Hoses, mains lead and some warm air pass through this panel of a laboratory chiller. Positions are (x from the centreline, positive to the left as seen from behind, height from the floor) in mm.

Base pan: (0 and ±137, 82). Deck: (0 and ±137, 357). Side covers: (±149.5, 145, 285 and 490); their ledges reach in to x ±151 at height 526. Top cover: (±100, 540), underside at 557.8. Tapping screws of 4.2 mm hold base pan and deck, M4 screws the covers and keepers.

Water ports with 27 mm bodies sit at (25, 437) and (−30, 319). A keeper fixed 29 mm either side of each takes the spanner's torque. The drain, 18 mm, is at (−117, 193), an M4 earth stud at (70, 400).

The mains inlet, 27.5 × 32, snaps onto 1.5 mm at (108, 430); the switch, 22 × 28.5 high, at (108, 487).

The upper port carries 0.8 kg of fittings, centred 34 mm behind the panel and about 67 mm below the port, through 3 g shocks. Users also tug the hoses. Build rate: 1,000 yearly.

The panel has to hold water fittings firmly and let air out. The fittings alone give 0.8 × 3 × 9.81 = 24 N, which at 34 mm is 0.8 N·m. A shock from front or back acts at 67 mm instead, and gives 1.6 N·m. Tugged hoses add a load nobody can limit, so I use S355. Thickness is 1.5 mm, which the mains inlet's snaps need.

A turret punch suits the many repeated openings. The vents are 65 equal slots of 40 × 5 mm, narrow enough to keep fingers out, and give about 0.013 m². The panel is then bent once and powder-coated, with a 12 mm circle round the earth stud masked on the inside, so that the mains earth meets bare steel.

That bend is a 14 mm flange along the top, turned inward, which stiffens the free edge under the top cover. Notches 8 mm deep and 6 mm high let the side covers' ledges in.

Port holes are 27.5 mm, 0.5 mm over the bodies. Beside them, 5.4 mm holes take clinch nuts for the keepers. Rivet nuts for the covers go in 6 mm holes.

The part in CadQuery (millimetres):

```python
"""Rear panel. Ports, switch, inlet and vents"""

import cadquery as cq

BOTH = (-1, 1)
DEPTH = 430
HEIGHT = 559
SKIN, SHEET, PLATE = 1.2, 1.5, 2  # covers; this panel; base and deck
BASE_Z = 70
DECK_Z = 348
PANEL_HALF = 156.5
FLOOR_Z, REAR_Y = BASE_Z + PLATE, DEPTH - SKIN
SKIRT = 32
SEAM = 0.8
RETURN = 14
LEDGE_Z, LEDGE_NOTCH = HEIGHT - SKIRT - SEAM, (16, 6)
RIVET_NUT = 6
VENT, VENT_PITCH, VENTS, VENT_AT = (40, 5), (48, 12), (5, 13), (20, 196)
WIDE_M4 = 5
CLINCH_HOLE = 5.4
BULKHEAD = (27, 1.5)
DRAIN_THREAD = (18, 1.5)
KEEPER_HOLES = 58
SUPPLY, BACK = (25, 437), (-30, 319)
PUMP_X = -95
PUMP_PORTS = 22
PUMP_TOP = 182
INLET_X = PUMP_X - PUMP_PORTS
DRAIN_Z = PUMP_TOP + 11
ROCKER_AT = (108, 487)
ROCKER_HOLE = (22, 28.5)
MAINS_AT = (108, 430)
MAINS_HOLE = (27.5, 32)

# Places on the panel, as (x, z)
BASE_SCREWS = [(x, BASE_Z + 12) for x in (-137, 0, 137)]
DECK_SCREWS = [(x, DECK_Z + 9) for x in (-137, 0, 137)]
SIDE_X, SIDE_ZS = 149.5, (145, 285, 490)  # away from base and deck, so that the rear panel's edge can spring by the bends' scatter
REAR_SCREWS = [(s * x, z) for s in BOTH for x, z in [(SIDE_X, z) for z in SIDE_ZS] + [(100, 540)]]
EARTH_STUD = (70, 400)
PORTS, DRAIN = [SUPPLY, BACK], (INLET_X, DRAIN_Z)
KEEPER_SCREWS = [(x + s * KEEPER_HOLES / 2, z) for x, z in PORTS for s in BOTH]

# The sheet, with its top edge bent forward
top = HEIGHT - SKIN
sheet = (
    cq.Workplane("YZ")
    .moveTo(REAR_Y, FLOOR_Z)
    .vLineTo(top - 2 * SHEET)
    .tangentArcPoint((-2 * SHEET, 2 * SHEET))
    .hLineTo(REAR_Y - RETURN)
    .vLine(-SHEET)
    .hLineTo(REAR_Y - 2 * SHEET)
    .tangentArcPoint((SHEET, -SHEET))
    .vLineTo(FLOOR_Z)
    .close()
    .extrude(PANEL_HALF, both=True)
)

rear = cq.Workplane("XZ", origin=(0, REAR_Y, 0))
vents = rear.center(*VENT_AT).rarray(*VENT_PITCH, *VENTS).slot2D(*VENT).extrude(SHEET)

panel = (
    sheet.cut(vents)
    .copyWorkplane(rear)
    .pushPoints([ROCKER_AT]).rect(*ROCKER_HOLE).cutBlind(SHEET)
    .pushPoints([MAINS_AT]).rect(*MAINS_HOLE).cutBlind(SHEET)
    # room for the sides' ledges
    .pushPoints([(s * PANEL_HALF, LEDGE_Z) for s in BOTH]).rect(*LEDGE_NOTCH).cutBlind(SHEET)
    .pushPoints(BASE_SCREWS + DECK_SCREWS).circle(WIDE_M4 / 2).cutBlind(SHEET)
    .pushPoints(REAR_SCREWS).circle(RIVET_NUT / 2).cutBlind(SHEET)
    .pushPoints(KEEPER_SCREWS).circle(CLINCH_HOLE / 2).cutBlind(SHEET)
    .pushPoints(PORTS).circle((BULKHEAD[0] + 0.5) / 2).cutBlind(SHEET)
    .pushPoints([DRAIN]).circle((DRAIN_THREAD[0] + 0.5) / 2).cutBlind(SHEET)
    .pushPoints([EARTH_STUD]).circle(4 / 2).cutBlind(SHEET)
)

result = panel
```
